The top of a wafer dryer's cabinet needs a cover that can be wiped clean, comes off with four M5 screws and bears a 250 N push of a hand. It lies on a level rim of 25 mm frame tubes, inside side skins that are 418 mm apart and behind a front skin whose back is 501 mm from the cabinet's rear face; these skins rise 10 mm above the rim, while the rear skin stops level with it. The screws enter the frame 90 mm either side of the middle, 22.5 and 463 mm from the rear face. Heat from the electronics below may warm the cover by 10 K above the cleanroom's 20 °C; 150 are made a year.

At 150 a year a mould wouldn't pay, so the cover is a flat sheet of polypropylene, routed to 416 × 500.6 mm. Its 10 mm thickness brings it level with the skins around it. It leaves 1 mm at each side skin and reaches back over the rear skin's upper edge.

The frame supports it all round. Even if only the front and rear tubes carried it, 250 N in the middle would give 250 × 441 / 4 = 27,600 N mm over 416 × 10² / 6 = 6,930 mm³, or 4 MPa.

Polypropylene grows about 0.7 mm over the 441 mm between screw rows in 10 K. The holes are therefore 8 mm, which gives an M5 screw 1.5 mm each way. Counterbores of 13 mm let the washers move as far. They are 6 mm deep, so a 1 mm washer and a 5 mm head end flush and don't catch a cloth. The upper edges have a 1 mm chamfer.

The part in OpenSCAD (millimetres):

```openscad
// Top panel. x = 0 is the cabinet's middle; y runs to the rear, where y = DEPTH is the cabinet's rear face; z = 0 is the panel's top face.

$fn = 96;

WIDTH = 438;
DEPTH = 692;
TILT = 10;   // lean of the front
BAY = 508;   // pitch of the chambers along it
BROW_Y = 2 * BAY * sin(TILT);
FRONT_T = 15;
SKIN_T = 10;
SEAM = 1;
SKIN_SINK_D = 13;
SKIN_SINK = 6;
SKIN_HOLE = 8;
TUBE = 25;
FRONT_Y = FRONT_T + TUBE / 2;
MIDDLE_Y = BROW_Y + FRONT_Y + TUBE;
REAR_Y = DEPTH - SKIN_T - TUBE / 2;
FIX_X = 90;
BREAK = 1;
EPS = 0.01;

// Holes down from the top face.
module drill(points, diameter, depth) {
    for (p = points)
        translate([p[0], p[1], -depth])
            cylinder(d = diameter, h = depth + EPS);
}

// A box between two values of each axis.
module block(x, y, z) {
    translate([x[0], y[0], z[0]])
        cube([x[1] - x[0], y[1] - y[0], z[1] - z[0]]);
}

// Wide holes, counterbored for a screw and its washer.
module skin_holes(points) {
    drill(points, SKIN_HOLE, SKIN_T + EPS);
    drill(points, SKIN_SINK_D, SKIN_SINK);
}

TOP_SCREWS = [for (s = [-1, 1], y = [MIDDLE_Y, REAR_Y]) [s * FIX_X, y]];
INNER = [SKIN_T + SEAM - WIDTH / 2, WIDTH / 2 - SKIN_T - SEAM];
SPAN_Y = [BROW_Y + FRONT_T, DEPTH];

difference() {
    // Panel with its top edges chamfered
    hull() {
        block(INNER, SPAN_Y, [-SKIN_T, -BREAK]);
        block(INNER + [BREAK, -BREAK], SPAN_Y + [BREAK, -BREAK], [-SKIN_T, 0]);
    }
    skin_holes(TOP_SCREWS);
}
```
